A hexagon steel shaft, 2.2 mm across flats, carries the output of a toy gearbox. One end needs a round bearing surface in the plastic case, and that is this part's job. It turns with the shaft.

From the outer face of the case, going inward:
- Case wall: 0 to 1.5, with a round hole of 4.65 mm, whose inner edge has a 0.25 mm chamfer.
- End of the shaft: at 1.0, with 0.1 mm of end play each way.
- A loose gear on the shaft: its 5 mm hub starts at 3.1 and turns much faster than the shaft.

Nothing may stand out of the case's outer face. The shaft turns at 26 rpm in grease, both ways. With a stalled motor the bearing sees up to 20 N sideways. The owner pushes the part on by hand and must not be able to set its depth wrong. Make 100,000 a year.

The corners of a hexagon shaft would cut into a plastic hole, so the part gives them a round journal of 4.5 mm with 0.15 mm of play. With the shaft fully inward the journal ends 0.3 mm inside the case's outer face. That, its 0.3 mm chamfer and the hole's 0.25 mm one leave 1.5 − 0.3 − 0.3 − 0.25 = 0.65 mm of bearing. At 20 N the pressure is then 20 / (4.5 × 0.65) = 6.8 MPa, and at 26 rpm in grease moulded ABS is enough.

The hexagon bore is blind. It is 1.9 mm deep over a floor of 0.8 mm, and the shaft stands on the floor, which sets the depth. The journal is 1.4 mm long and the wall 1.5 mm thick, so when the shaft slides outward until the flange meets the wall, the journal stays 0.1 mm inside the face. A journal of 1.6 mm would end flush in the middle of the end play, but here it would stand out by 0.1 mm, which is not allowed. Six crush ribs grip the shaft, and a lead-in helps to find the hexagon.

A flange, 7 mm across and 1.3 mm thick, sits inside the wall. It stops the part from passing through the hole. With the shaft fully inward it ends at 1.6 + 1.3 + 0.1 = 3.0, which leaves 0.1 mm to the loose gear's hub. A flange of 1.4 mm would end at 3.1 and rub on the hub. It also takes the gate, away from the journal.

The model, in CadQuery:

```python
"""Shaft bush. The hex shaft stands on the floor of its bore.

z = 0 is the flange's side toward the wall, 1.6 inward of the case's outer face, and z points inward.
GREEN_Z (the outer face) and HEX_Z (the shaft's end) are measured from the case's seam, 17 inward of that face.
"""

import math

import cadquery as cq

WALL = 1.5
SNUG, CRUSH = 0.04, 0.2  # push fits and pivots set by hand: interference of the bore, and of its crush ribs, which is twice what mouldings scatter
GREEN_Z = -17
HEX_AF = 2.2
HEX_Z = -16
END_PLAY = 0.1
BUSH_FLANGE = 1.3  # clears the loose gear's hub even with the shaft fully inward
BUSH_D = 4.5


def corners(flats):
    """A hexagon's size over its corners."""
    return flats / math.cos(math.radians(30))


def hex_fit(flats, z0, z1):
    """A hexagon bore, with a lead-in at z0, whose flats carry the torque and whose ribs grip."""
    tip = (flats - CRUSH) / 2
    bore = cq.Workplane("XY", origin=(0, 0, z0)).polygon(6, corners(flats - SNUG)).extrude(z1 - z0)
    rib = (
        cq.Workplane("XY", origin=(0, 0, z0))
        .polyline([(tip, 0), (tip + 0.3, -0.4), (tip + 0.3, 0.4)])
        .close()
        .extrude(z1 - z0)
    )
    for i in range(6):
        bore = bore.cut(rib.rotate((0, 0, 0), (0, 0, 1), 90 + 60 * i))
    lead_in = (
        cq.Workplane("XY", origin=(0, 0, z0))
        .polygon(6, corners(flats + 0.5))
        .workplane(offset=-0.4)
        .polygon(6, corners(flats - 0.3))
        .loft(ruled=True)
    )
    return bore, lead_in


z = GREEN_Z + WALL + END_PLAY
flange = cq.Workplane("XY").circle(7 / 2).extrude(BUSH_FLANGE)
peg = (
    cq.Workplane("XY")
    .circle(BUSH_D / 2)
    .extrude(GREEN_Z + 2 * END_PLAY - z)  # stays inside the outer face when the flange meets the wall
    .faces("<Z")
    .edges()
    .chamfer(0.3)
)
bore, lead_in = hex_fit(HEX_AF, BUSH_FLANGE, HEX_Z - z)

result = flange.union(peg).cut(bore).cut(lead_in)
```
